This plate closes a 200 mm lathe chuck and mounts it on a D1-4 spindle. Distances run forward from the spindle face, angles anticlockwise seen from the front.

- **Spindle:** taper 63.513 at 0, 7°7'30" a side. Three 15.875 studs, M10 × 1, on an 82.55 circle, pulled with 10 kN each. An M6 lock screw sits 15.6° on from each.
- **Chuck body:** 194 recess from 1, seat at 15, 162 cavity mouth, six M8 evenly spaced on 176, the nearest 30° from the pinions. Hub 80 across, 55 bore, ends at 32.
- **Scroll:** stop its rear face, at 52.5, between 80 and 94 diameter. Its gear teeth start at 53 radius.
- **Pinions:** 16 mm shanks cross at 44, on opposite radii. Their retaining screws have 11 × 6 heads behind the seat, 87.5 along each pinion axis and 14.25 anticlockwise.

Cutting torque 250 N m; 50 mm bar passes. Coolant outside, grease inside. 3,000 a year.

A 10 kN pull shears each stud's thread in the plate at about 25 MPa, so grey iron GJL-300 is enough, and cheaper to cast and machine than ductile iron or steel.

Taper, mounting face and spigot are ground in one holding, because their mutual runout passes straight to the work. The 161.98 mm spigot centres the plate with 0.02 mm play. The 193.5 mm rim clears the recess, so it can't fight the spigot. Reliefs at the socket floor and behind the spigot let the wheel run out.

The rim is 14 mm thick. The centre reaches forward to the hub's end, which gives the 28 mm stud holes their depth without lengthening the chuck. From there an 80.5 to 102 mm sleeve rises to 52.3 mm and leaves the scroll 0.2 mm. An 18 mm notch lets it straddle the pinion shanks.

Plate screw heads are sunk. Blind pockets cover the retaining screws, so they can't back out. Two M8 threads take plate screws as jacks, since the close spigot won't pull off by hand.

The model, in OpenSCAD:

```openscad
// Back plate. z runs forward and is 0 in the chuck's front face; the spindle face lies at MOUNT_Z, 93 behind it.

$fn = 96;

BODY_D = 200;
BORE_D = 55;
EDGE = 0.5;
CAVITY_D = 162;
HUB_END = -61;
RECESS_D = 194;  // clears the back plate, which is centred in the cavity's mouth
PLATE_SEAT = -78;
PINION_Z = -49;
PINION_ANGLES = [225, 45];
BACK_PLAY = 0.2;
SCROLL_BACK = 8.5;
GROOVE_AT = 87.5;
GROOVE_W = 6.5;
GROOVE_D = 22;
KEEPER_HEAD_H = 6;
KEEPER_POCKET_D = 12;
KEEPER_POCKET = KEEPER_HEAD_H + 0.5;  // blind, so that the back plate keeps the screws in
BOLTS = 6;
BOLT_D = 8;
BOLT_CIRCLE = 176;
BOLT_START = 15;
BOLT_CLEAR_D = 9;
BOLT_SINK_D = 14;
BOLT_SINK = 8.5;
JACK_ANGLES = [105, 285];  // threads in which two plate screws push the back plate off
CORE_D = [[6, 5], [8, 6.8], [10, 9]];
TAPER_D = 63.513;
TAPER_SLOPE = 1 / 8;
TAPER_DEPTH = 16;
MOUNT_D = 120;
MOUNT_Z = -93;
TAPER_RELIEF_D = 61;
TAPER_RELIEF_W = 3;
PLATE_D = RECESS_D - 0.5;
PLATE_BACK = -92;
HUB_GAP = 0.3;
SLEEVE_D = 102;
SLEEVE_BORE = 80.5;
NOTCH_W = 18;
SPIGOT_D = CAVITY_D - 0.02;  // ground to suit the body
SPIGOT_END = PLATE_SEAT + 7;
SPIGOT_RELIEF_D = CAVITY_D - 0.6;  // the wheel's run-out
SPIGOT_RELIEF_W = 2;
SLEEVE_END = PINION_Z + SCROLL_BACK - BACK_PLAY;
NOTCH_FLOOR = PINION_Z - NOTCH_W / 2;
STUDS = 3;
STUD_CIRCLE = 82.55;
STUD_START = 45;
STUD_THREAD = 10;
STUD_SINK_D = 16;
STUD_SINK = 8.5;
STUD_TAP_DEPTH = 26;
STUD_CORE_DEPTH = 28;
CAM_ANGLE = 15.6;  // from each stud to the spindle's radial cam, which passes 11.1 beside it, and to its lock screw
LOCK_D = 6;
LOCK_SINK_D = 10.5;
LOCK_SINK = STUD_SINK;
LOCK_TAP_DEPTH = 22.5;
LOCK_CORE_DEPTH = 25.5;
eps = 0.01;

function polar(r, angle) = [r * cos(angle), r * sin(angle)];

STUD_ANGLES = [for (i = [0 : STUDS - 1]) STUD_START + 360 / STUDS * i];
BOLTS_AT = [for (i = [0 : BOLTS - 1]) polar(BOLT_CIRCLE / 2, BOLT_START + 360 / BOLTS * i)];
JACKS_AT = [for (a = JACK_ANGLES) polar(BOLT_CIRCLE / 2, a)];
STUDS_AT = [for (a = STUD_ANGLES) polar(STUD_CIRCLE / 2, a)];
LOCKS_AT = [for (a = STUD_ANGLES) polar(STUD_CIRCLE / 2, a + CAM_ANGLE)];

// The room of holes that rise from z at each place, from their [diameter, depth] steps.
module stepped_holes(places, z, steps) {
    for (at = places, step = steps)
        translate([at.x, at.y, z - eps])
            cylinder(d = step[0], h = step[1] + eps);
}

// [radius, z] on the spindle socket.
function taper(z) = [TAPER_D / 2 - TAPER_SLOPE * (z - MOUNT_Z), z];

rim = PLATE_D / 2;
spigot = SPIGOT_D / 2;
floor_z = MOUNT_Z + TAPER_DEPTH;
through = PLATE_SEAT - PLATE_BACK;

module blank() {
    rotate_extrude($fn = 240)
        polygon([
            [BORE_D / 2, floor_z],
            [TAPER_RELIEF_D / 2, floor_z],
            [TAPER_RELIEF_D / 2, floor_z - TAPER_RELIEF_W],
            taper(floor_z - TAPER_RELIEF_W),
            taper(MOUNT_Z + EDGE),
            [TAPER_D / 2 + EDGE, MOUNT_Z],
            [MOUNT_D / 2, MOUNT_Z],
            [MOUNT_D / 2 + 1, PLATE_BACK],
            [rim - EDGE, PLATE_BACK],
            [rim, PLATE_BACK + EDGE],
            [rim, PLATE_SEAT - 1],
            [rim - 1, PLATE_SEAT],
            [SPIGOT_RELIEF_D / 2, PLATE_SEAT],
            [SPIGOT_RELIEF_D / 2, PLATE_SEAT + SPIGOT_RELIEF_W],
            [spigot, PLATE_SEAT + SPIGOT_RELIEF_W],
            [spigot, SPIGOT_END - 1],
            [spigot - 1, SPIGOT_END],
            [SLEEVE_D / 2, SPIGOT_END],
            [SLEEVE_D / 2, SLEEVE_END],
            [SLEEVE_BORE / 2, SLEEVE_END],
            [SLEEVE_BORE / 2, HUB_END - HUB_GAP],
            [BORE_D / 2, HUB_END - HUB_GAP]
        ]);
}

difference() {
    blank();

    // the thrust sleeve straddles the pinions' shanks
    rotate(PINION_ANGLES[0])
        translate([-BODY_D / 2, -NOTCH_W / 2, NOTCH_FLOOR])
            cube([BODY_D, NOTCH_W, SLEEVE_END - NOTCH_FLOOR + eps]);

    stepped_holes(STUDS_AT, MOUNT_Z, [
        [STUD_SINK_D, STUD_SINK],
        [STUD_THREAD, STUD_TAP_DEPTH],
        [lookup(STUD_THREAD, CORE_D), STUD_CORE_DEPTH]
    ]);
    stepped_holes(LOCKS_AT, MOUNT_Z, [
        [LOCK_SINK_D, LOCK_SINK],
        [LOCK_D, LOCK_TAP_DEPTH],
        [lookup(LOCK_D, CORE_D), LOCK_CORE_DEPTH]
    ]);
    stepped_holes(BOLTS_AT, PLATE_BACK, [
        [BOLT_SINK_D, BOLT_SINK],
        [BOLT_CLEAR_D, through + eps]
    ]);
    stepped_holes(JACKS_AT, PLATE_BACK, [[BOLT_D, through + eps]]);

    // keeper screws' pockets
    for (a = PINION_ANGLES)
        rotate(a)
            translate([GROOVE_AT, (GROOVE_D + GROOVE_W) / 2, PLATE_SEAT - KEEPER_POCKET])
                cylinder(d = KEEPER_POCKET_D, h = KEEPER_POCKET + eps);
}
```
